This plate caps a robot's lifting column and carries the arm. Datum: column centre, x across, y rearward, z up.

- Arm foot on top, 204 mm square: eight M10 screws on a 220 mm circle, 9° either side of each diagonal; two 8 mm locating pins at (±84.85, 84.85). It brings 1,850 N m of tilt and 1,800 N m of twist about z, both reversing.
- Below, two bars 16 mm thick at x = ±109, each with five M8 threads at 32 mm pitch about y = 0. The bars may stand 1 mm out of place.
- Column outline 250 by 225 mm.
- Cable chain from below: 26 by 70 mm clear at (102, 182); M5 screws at (72, 157) and (72, 207).
- Cable cover on top, 250 mm wide, y = 114.5 to 230: M4 posts at x = −105 and 45, y = 164.5 and 212.
- Hose clip: M5 at (114, −92).
- Indoors; 400 a year.

Everything on this plate hangs on threads, so I choose 15 mm S235. It gives the M10 screws one and a half diameters of steel. The worst of them pulls 4 × 1,850 / (8 × 0.22) = 4.2 kN.

The outline and the chain's opening are laser cut. Threads and pin holes are made in one jig, so that foot, chain and cover agree.

The bars below may stand 1 mm out, so their ten M8 screws pass through 10 mm holes and clamp by friction. When the arm tips forward, the end screws take 1,850,000 × 64 / 20,480 = 5.8 kN each. The ten screws' distances from the centre add up to 1.178 m, so the arm's twist asks 1,800 / 1.178 = 1.5 kN of grip at each. Class 12.9 screws set to 18 kN hold 18 × 0.15 = 2.7 kN each, metal on metal. Their heads are sunk 8.5 mm in 15 mm seats, which leaves 6.5 mm of steel under them and nothing standing up beside the arm's foot.

The plate follows the column at front and sides, and runs on to y = 230 behind to carry chain and cover. It is powder coated, except where it lies on the bars and under the arm's foot, and in the screw seats, threads and pin holes. These are masked and stay bare: a coat between clamped faces creeps, and the screws go slack.

The part in CadQuery (millimetres):

```python
"""Head plate."""

import cadquery as cq

TIGHT = 0.03
SHEET = 1.5
FOLD_R = 1.5
COLUMN_W = 250
COLUMN_D = 225
COLUMN_R = 8
COLUMN_SIDE = 8
HEAD_T = 15
HEAD_REAR = 230
LUG = (16, 160, 165)
LUG_SCREWS = 5
LUG_PITCH = 32
HEAD_HOLE, HEAD_SEAT = 10, (15, 8.5)  # its M8 screws have 1 of play each way, and their heads are sunk
SADDLE_X = 114
SADDLE_Y = -92
CHAIN_T = 36
CHAIN_W = 84
CHAIN_X = 102
CHAIN_Y = 182
LUG_X = COLUMN_W / 2 - COLUMN_SIDE - LUG[0] / 2
ARM_FOOT_PCD = 220
ARM_FOOT_SPREAD = 9
FOOT_DOWEL, FOOT_DOWEL_PCD = (8, 24), 240

BOX_Y0 = COLUMN_D / 2 + 2
CHAIN_ROOM = (CHAIN_T - 10, CHAIN_W - 14)

box_spots = [(x, y) for x in (-105, 45) for y in (BOX_Y0 + 50, HEAD_REAR - 18)]
chain_spots = [(CHAIN_X - CHAIN_T / 2 - 12, CHAIN_Y + y) for y in (-25, 25)]

chain_window = (
    cq.Workplane("XY")
    .center(CHAIN_X, CHAIN_Y)
    .rect(*CHAIN_ROOM)
    .extrude(HEAD_T)
    .edges("|Z")
    .fillet(4)
)

plate = (
    cq.Workplane("XY")
    .center(0, (HEAD_REAR - COLUMN_D / 2) / 2)
    .rect(COLUMN_W, HEAD_REAR + COLUMN_D / 2)
    .extrude(HEAD_T)
    .edges("|Z and >Y")
    .fillet(SHEET + FOLD_R)
    .edges("|Z and <Y")
    .fillet(COLUMN_R)
    .cut(chain_window)
)

plate = (
    plate.faces(">Z")
    .workplane(origin=(0, 0, HEAD_T))
    .tag("top")
    .rarray(2 * LUG_X, LUG_PITCH, 2, LUG_SCREWS)
    .cboreHole(HEAD_HOLE, *HEAD_SEAT)
    .workplaneFromTagged("top")
    .polarArray(ARM_FOOT_PCD / 2, 45 - ARM_FOOT_SPREAD, 360, 4)
    .hole(10)
    .workplaneFromTagged("top")
    .polarArray(ARM_FOOT_PCD / 2, 45 + ARM_FOOT_SPREAD, 360, 4)
    .hole(10)
    .workplaneFromTagged("top")
    .polarArray(FOOT_DOWEL_PCD / 2, 45, 90, 2)
    .hole(FOOT_DOWEL[0] - TIGHT)
    .workplaneFromTagged("top")
    .pushPoints(box_spots)
    .hole(4)
    .workplaneFromTagged("top")
    .pushPoints(chain_spots + [(SADDLE_X, SADDLE_Y)])
    .hole(5)
)

result = plate
```
